- Carries vibration from piezo rings to the floor of a cleaning tank: 60 W at about 40 kHz. 56,000 a year.
- Datum: the tank floor's outer face. Heights run away from it.
- At the floor: a welded M10 × 1 stud, 10 mm long, with a flange 11.5 mm across and 1 mm high. 6 to 10 mm of its thread should be engaged. Rigid epoxy bonds the face to the floor.
- At the far end: a piezo ring, 38 mm outside and 15 mm bore, on a flat seat. An M10 × 1 bolt comes through it, enters 11.4 mm and pulls with 25 kN. It is tightened at 50 N m while a collet holds the horn by a knurl.
- Nearest neighbour 88 mm away, centre to centre.
- Floor at up to 70 °C.

Aluminium is light, so the rings can move it easily, and 6061-T6 is strong enough for the bolt's thread. The part is round, so it is turned from bar.

The floor end flares from 38 to 48 mm. That gives about 1,580 mm² of bonded face against 957 mm² of ring, and spreads the motion over more of the floor. A 4 mm brim keeps its edge stiff.

The brim is also the widest place for the collet to grip. Tightening the bolt puts 50 / 0.024 = 2,080 N round its edge. A smooth brim would hold by friction alone: at a coefficient of 0.15, the collet would have to squeeze it with 2,080 / 0.15 = 13,900 N. So the brim has a straight knurl of 1 mm pitch on its 48 mm cylinder, from the broken edge to the cone: 150 grooves, 0.4 mm deep. In a collet with matching teeth, their flanks carry 2,080 / (150 × 0.4 × 3.5) = 10 MPa, which is little for the alloy. The grooves stop short of the bonded face.

The threads set the least height. A recess 14 mm wide and 2 mm deep clears the stud's flange, so the face can lie flat. The stud then holds 8 mm of thread and the bolt 11.4 mm. At 23 mm high, 1.6 mm remains between their ends, so neither stops the other.

With three quarters of the thread's cylinder counted, the bolt shears 25,000 / (π × 10 × 11.4 × 0.75) = 93 MPa, under half of what the alloy takes. The resonance must be measured on a finished stack.

CAD program (CadQuery, mm):

```python
"""Horn."""

import cadquery as cq

HORN_D, HORN_H, HORN_BRIM, HORN_CONE, HORN_RECESS = 48, 23, 4, 13, (14, 2)
RING_D = 38
BREAK = 0.5
STUD_M = 10
KNURLS, KNURL_DEEP = 150, 0.4  # straight grooves round the brim, at 1 mm pitch


def turned(outline):
    return cq.Workplane("XZ").polyline(outline).close().revolve(360, (0, 0, 0), (0, 1, 0))


def knurl():
    """Square bars round the brim, one corner inward, that cut its grooves."""
    half = KNURL_DEEP + 0.05  # the side corners stand clear of the brim
    start = 90 / KNURLS  # a quarter pitch, so that no groove's root meets the seam of the turned solid
    return cq.Workplane("XY").polarArray(HORN_D / 2 - KNURL_DEEP + half, start, 360, KNURLS).polygon(4, 2 * half).extrude(HORN_H)


face, waist, thread, (recess, deep) = HORN_D / 2, RING_D / 2, STUD_M / 2, HORN_RECESS

result = turned([(recess / 2, 0), (face - BREAK, 0), (face, BREAK), (face, HORN_BRIM), (waist, HORN_BRIM + HORN_CONE),
                 (waist, HORN_H - BREAK), (waist - BREAK, HORN_H), (thread, HORN_H), (thread, deep), (recess / 2, deep)]).cut(knurl())
```
